When the end gate of a film slitter's winding shaft is shut, a piece turning in the gate's ball bearing must catch the shaft's tail, lift it by up to 18 mm and then carry 1.3 kN at up to 1150 rpm; there are two shafts, so 60 pieces a year. With the middle of the 40 × 80 × 18 bearing as datum, the tail is 29.8 mm across from 32 mm on the shaft's side to 4 mm beyond, then tapers at 30° a side to an 18.3 mm tip at 14 mm beyond. On the shaft's side the gate leaves an opening at least 62 mm across from 9 to 12 mm and 73 mm from there to 20 mm, its far face lies 20 mm beyond the datum, and the running load must not push the gate open.

Catching and carrying are done by two different surfaces. A 30° funnel, 55.4 mm wide at its mouth, takes in an 18.3 mm tip that hangs up to 18.5 mm low and raises it as the gate closes.

The tail then runs in a plain 30 mm bore, where it can float endwise. If it ran on a 30° cone, the load would push on the gate with 1.3 × tan 30° = 0.75 kN. Bore and tail overlap by 10 mm, so the pressure is 1300 / (10 × 30) = 4.3 N/mm².

Outside, a 50 mm collar rests on the bearing's inner ring only, and a circlip holds the other side. The 60 mm head has at least 6.5 mm of air all round in the gate's opening. The wall is 3.3 mm where the funnel passes the start of the bearing seat.

The cup is turned from 42CrMo4 bar supplied at 30 HRC, as the steel tail rubs along the funnel. Seat and bore are cut in one chucking, so they run true to each other.

The model, in build123d:

```python
"""Centre cup. The shaft's tail floats endwise in its plain bore, so that the rolls' weight doesn't push the gate open."""

import math
from build123d import *

BEARING = {6208: (40, 80, 18), 6212: (60, 110, 22)}
SHAFT_CLIP = {16: (15.2, 1.1, 1), 40: (37.5, 1.85, 1.75)}  # DIN 471: groove, its width, ring
AXLE_D = 40
CUP_Z = (-28, 14)
CUP_HEAD = (60, -14)
CUP_BORE = 30
PILOT_LAND, PILOT_LEAD = (-6, 4), math.tan(math.radians(30))  # as the gate shuts, the cup's funnel lifts a tail that droops by up to 18


def outline(points):
    """A closed sketch through (x, y) or (x, y, corner radius)."""
    marks = []
    for before, here, after in zip(points[-1:] + points[:-1], points, points[1:] + points[:1]):
        at = Vector(*here[:2])
        if len(here) == 2:
            marks.append([at])
            continue
        a, b = (Vector(*before[:2]) - at).normalized(), (Vector(*after[:2]) - at).normalized()
        half = math.acos(a.dot(b)) / 2
        leg = here[2] / math.tan(half)
        marks.append([at + a * leg, at + (a + b).normalized() * (here[2] / math.sin(half) - here[2]), at + b * leg])
    with BuildSketch() as sketch:
        with BuildLine():
            for mark, following in zip(marks, marks[1:] + marks[:1]):
                if len(mark) == 3:
                    ThreePointArc(*mark)
                if (mark[-1] - following[0]).length > 1e-6:
                    Line(mark[-1], following[0])
        make_face()
    return sketch.sketch


def half_section(points):
    """(r, z) points, to revolve about z."""
    return Plane.XZ * outline(points)


def stepped(start, *steps, bore=0, edge=1):
    """Half section of a turned piece from z = start: each step is (diameter, end), both ends chamfered."""
    points, z = [], start
    for d, end in steps:
        points += [(d / 2, z), (d / 2, end)]
        z = end
    if edge:
        points = [(points[0][0] - edge, start), (points[0][0], start + edge), *points[1:-1], (points[-1][0], z - edge), (points[-1][0] - edge, z)]
    return half_section([(bore / 2, start), *points, (bore / 2, z)])


def groove(diameters, z):
    (inner, outer), (low, high) = sorted(diameters), sorted(z)
    revolve(half_section([(inner / 2, low), (outer / 2, low), (outer / 2, high), (inner / 2, high)]), Axis.Z, mode=Mode.SUBTRACT)


def clip_groove(z, end=1, d=AXLE_D):
    groove((SHAFT_CLIP[d][0], d), (z, z + end * SHAFT_CLIP[d][1]))


(face, end), (seat, _, wide), bore = CUP_Z, BEARING[6208], CUP_BORE / 2
with BuildPart() as cup:
    revolve(stepped(face, CUP_HEAD, (seat + 10, -wide / 2), (seat, end), bore=CUP_BORE), Axis.Z)  # shaft seat 6208
    revolve(half_section([(0, face), (bore + (PILOT_LAND[0] - face) * PILOT_LEAD, face), (bore, PILOT_LAND[0]), (0, PILOT_LAND[0])]), Axis.Z, mode=Mode.SUBTRACT)
    clip_groove(wide / 2)

result = cup.part
```
